- Job: carry the rails on which a gripper's two jaws slide along X, and close the drive housing.
- Datum: centre of the underside, Z up.
- Housing, 57 x 30 mm: M3 threads at (±24.5, ±10.5); 2 mm dowels at (6.5, ±12.4), 3 mm proud.
- Centre rail, 43 mm long, foot 6.6 wide, on z = 7: M3 from below at x = ±12.5, dowels at ±18.
- Side rails 43 x 3 x 6 mm: inner faces at y = ±10, mid-height z = 14.5.
- Bearing 14 mm across at z = 2 to 7, entering from below.
- Drive flange below: M3 at (±22, 0), 2 mm dowel at (16, 4.5).
- Jaw tabs sweep down to z = 5.8 at |y| = 6 to 9.5, beyond |x| = 12.5. Stop pins, 2 mm, at (-11.5, 7.5) and (11.5, -7.5), catch them.
- Jaw blocks pass at z = 21.5.
- Load on a side rail: 433 N outward, or 333 N outward with 333 N up.
- 1,500 a year.

Rails and bearing must agree with each other, so their seats are cut in one clamping, from 6061-T6 bar. Hard anodising protects the open channel.

The head is 21 mm high, 0.5 mm under the jaw blocks. A channel 20 mm wide leaves 5 mm walls. Each side rail lies in a slot 3 mm deep, backed over its length by 2 mm of wall, or 1.5 where the outside reliefs pass. Three M2 set screws through the lip above lock each rail.

A ridge at z = 7 seats the centre rail. Grooves beside it go down to z = 5 for the tabs. They begin 9 mm from the axis, so the 14 mm bearing seat keeps metal all round.

The housing screws' counterbores reach into the channel. Only 1.9 mm is left under their heads, which puts the head tops at z = 4.9, below the groove floor. The stop pins stand on shoulders in their holes, with their tops at 6.9 to overlap the tabs by 1.1 mm.

The model, in CadQuery:

```python
"""Guide head."""

import math
import cadquery as cq

WIDTH, DEPTH, CORNER = 57, 30, 1
HEAD_H = 21
RECESS_R = 2
RECESS_W = 12
RECESS_EDGE = 0.2
RELIEF, RELIEF_FOOT, RELIEF_R = 0.5, 4, 3
RELIEF_IN, RELIEF_OUT, RELIEF_KNEE = 13.5, 24.5, 12
PITCH = {1.6: 0.35, 2: 0.4, 3: 0.5, 4: 0.7}
CLEAR, COUNTERBORE = {2: 2.2, 3: 3.4}, {2: 4.1, 3: 5.8}
DRILL_POINT, REAM_STOCK, REAM_RUN, LEAD_IN = 140, 0.2, 0.6, 0.3
DOWEL_D, DOWEL_L, DOWEL_SLIP = 2, 6, 0.02
DOWEL_IN, DOWEL_ROOM = DOWEL_L / 2, DOWEL_L / 2 + 0.3
TIE_X = 49
TIE_Y = 21
BODY_PINS = [(6.5, 12.4), (6.5, -12.4)]  # both on one side, so the head fits the housing one way only
CHANNEL_W, CHANNEL_FLOOR, RIDGE_W, RIDGE_TOP, HEAD_EDGE = 20, 5, 8.5, 7, 0.6
ROLLER_Z = 14.5
HEAD_GRIP, GROOVE_END, GROOVE_R = 1.9, 9, 2.5
RAIL_SLOT_L, RAIL_SLOT_R, RAIL_PLAY = 43.2, 6, 0.03
LOCK_PITCH = 15
LOCK_Y = 11.8
LOCK_DEEP = 4.3
STOP_Y, STOP_TOP = 7.5, 6.9
STOP_SEAT = CHANNEL_FLOOR - STOP_TOP + DOWEL_L
SIDE_RAIL_T = 3
SIDE_RAIL_H = 6
RAIL_SCREWS = 25
RAIL_GRIP = 3
RAIL_PINS = 36
OPENING = 26
JAW_W = 15.5
SLIDE_L = 40
PLATE_T = 1
SLIDE_X = JAW_W - PLATE_T - SLIDE_L / 2
RACK_X = OPENING / 2 + SLIDE_X
B687 = (7, 14, 5)
BEARING_SEAT = B687[1]
FLANGE_SCREWS = 44
FLANGE_PIN = (16, 4.5)  # the flange fits one way only
TIES = [(i * TIE_X / 2, j * TIE_Y / 2) for i, j in ((1, 1), (-1, 1), (-1, -1), (1, -1))]
LOCKS = [(k * LOCK_PITCH, side * LOCK_Y) for side in (1, -1) for k in (-side, 0, side)]
STOPS = [(side * (RACK_X - SLIDE_L / 2 + DOWEL_D / 2), side * STOP_Y) for side in (1, -1)]


def pair(pitch):
    """Two places on the X axis, a pitch apart about the middle."""
    return [(-pitch / 2, 0), (pitch / 2, 0)]


def stepped_hole(steps, point=False, mouth=0):
    """A hole of (diameter, depth) steps down from the origin, with a drill's point and a chamfered mouth."""
    first = steps[0][0] / 2
    profile, top = [(0, 0), (first + mouth, 0)], mouth
    for d, depth in steps:
        if top:
            profile.append((d / 2, -top))
        profile.append((d / 2, -depth))
        top = depth
    tip = steps[-1][0] / 2 / math.tan(math.radians(DRILL_POINT / 2)) if point else 0
    profile.append((0, -top - tip))
    return cq.Workplane("XZ").polyline(profile).close().revolve(360, (0, 0, 0), (0, 1, 0))


def drilled_for(size, deep):
    """How deep the core hole goes under a thread."""
    return round(deep + 1.6 * PITCH[size], 1)


def blind_thread(size, deep):
    return stepped_hole([(size, deep), (size - PITCH[size], drilled_for(size, deep))], point=True)


def blind_dowel_hole(d, deep):
    return stepped_hole([(d, deep), (round(d - REAM_STOCK, 1), deep + REAM_RUN)], point=True, mouth=LEAD_IN)


def counterbored(size, length, grip):
    return stepped_hole([(COUNTERBORE[size], length - grip), (CLEAR[size], length)])


def cut_from_above(body, hole, points, z):
    """Cuts the hole downwards from height z at each point."""
    for x, y in points:
        body = body.cut(hole.translate((x, y, z)))
    return body


def cut_from_below(body, hole, points):
    """Cuts the hole upwards from the base at each point."""
    return cut_from_above(body, hole.rotate((0, 0, 0), (1, 0, 0), 180), points, 0)


def head_reliefs(past=1):
    """The three reliefs of a wide face, open at the top."""
    top, tip = HEAD_H + past, RELIEF_KNEE - (RELIEF_OUT - RELIEF_IN)
    outer = (
        cq.Workplane("XZ", origin=(0, DEPTH / 2, 0))
        .polyline([(RELIEF_IN, tip), (RELIEF_OUT, RELIEF_KNEE), (RELIEF_OUT, top), (RELIEF_IN, top)])
        .close()
        .extrude(RELIEF)
        .edges("|Y")
        .edges("not >Z")
        .fillet(RECESS_R)
    )
    middle = (
        cq.Workplane("XZ", origin=(0, DEPTH / 2, 0))
        .center(0, (RELIEF_FOOT + top) / 2)
        .rect(RECESS_W, top - RELIEF_FOOT)
        .extrude(RELIEF)
        .edges("|Y")
        .edges("<Z")
        .fillet(RELIEF_R)
    )
    return [outer, outer.mirror("YZ"), middle]


head = cq.Workplane("XY").box(WIDTH, DEPTH, HEAD_H, centered=(True, True, False)).edges("|Z").chamfer(CORNER)
head = head.cut(
    cq.Workplane("XY", origin=(0, 0, RIDGE_TOP)).box(WIDTH, CHANNEL_W, HEAD_H, centered=(True, True, False))
)

# Beside the ridge, for the jaws' tabs; they stop short of the bearing's seat.
grooves = (
    cq.Workplane("XY", origin=(0, 0, CHANNEL_FLOOR))
    .rarray(2 * GROOVE_END + WIDTH / 2, (CHANNEL_W + RIDGE_W) / 2, 2, 2)
    .rect(WIDTH / 2, (CHANNEL_W - RIDGE_W) / 2)
    .extrude(RIDGE_TOP - CHANNEL_FLOOR)
    .edges("|Z")
    .fillet(GROOVE_R)
)
head = head.cut(grooves)
head = head.edges("|X").edges(">Z").chamfer(HEAD_EDGE)

# flat recesses with broken edges
for recess in head_reliefs():
    rim = (
        recess.faces(">Y")
        .wires()
        .toPending()
        .offset2D(RECESS_EDGE, "intersection")
        .extrude(RECESS_EDGE, combine=False, taper=45)
    )
    for tool in (recess, rim):
        head = head.cut(tool).cut(tool.mirror("XZ"))  # the rear ones repeat the front

# slots for the side rails
rail_slots = (
    cq.Workplane("XY", origin=(0, 0, ROLLER_Z - SIDE_RAIL_H / 2))
    .rect(RAIL_SLOT_L + 2 * RAIL_SLOT_R, CHANNEL_W + 2 * SIDE_RAIL_T)
    .extrude(SIDE_RAIL_H + RAIL_PLAY)
    .edges("|Z")
    .fillet(RAIL_SLOT_R)
)
head = head.cut(rail_slots)

head = cut_from_above(head, counterbored(3, HEAD_H, HEAD_GRIP), TIES, HEAD_H)
head = cut_from_above(head, blind_thread(2, LOCK_DEEP), LOCKS, HEAD_H)
head = cut_from_below(head, stepped_hole([(BEARING_SEAT, RIDGE_TOP)], mouth=LEAD_IN), [(0, 0)])
head = cut_from_below(head, stepped_hole([(3, RIDGE_TOP)]), pair(FLANGE_SCREWS))
head = cut_from_below(head, blind_dowel_hole(DOWEL_D, DOWEL_IN), [FLANGE_PIN])
head = cut_from_below(head, counterbored(3, RIDGE_TOP, RAIL_GRIP), pair(RAIL_SCREWS))
head = cut_from_above(head, blind_dowel_hole(DOWEL_D, DOWEL_IN), pair(RAIL_PINS), RIDGE_TOP)
stop_hole = stepped_hole(
    [(DOWEL_D + DOWEL_SLIP, STOP_SEAT), (DOWEL_D - REAM_STOCK, CHANNEL_FLOOR)], mouth=LEAD_IN
)
head = cut_from_above(head, stop_hole, STOPS, CHANNEL_FLOOR)
head = cut_from_below(head, blind_dowel_hole(DOWEL_D + DOWEL_SLIP, DOWEL_ROOM), BODY_PINS)

result = head
```
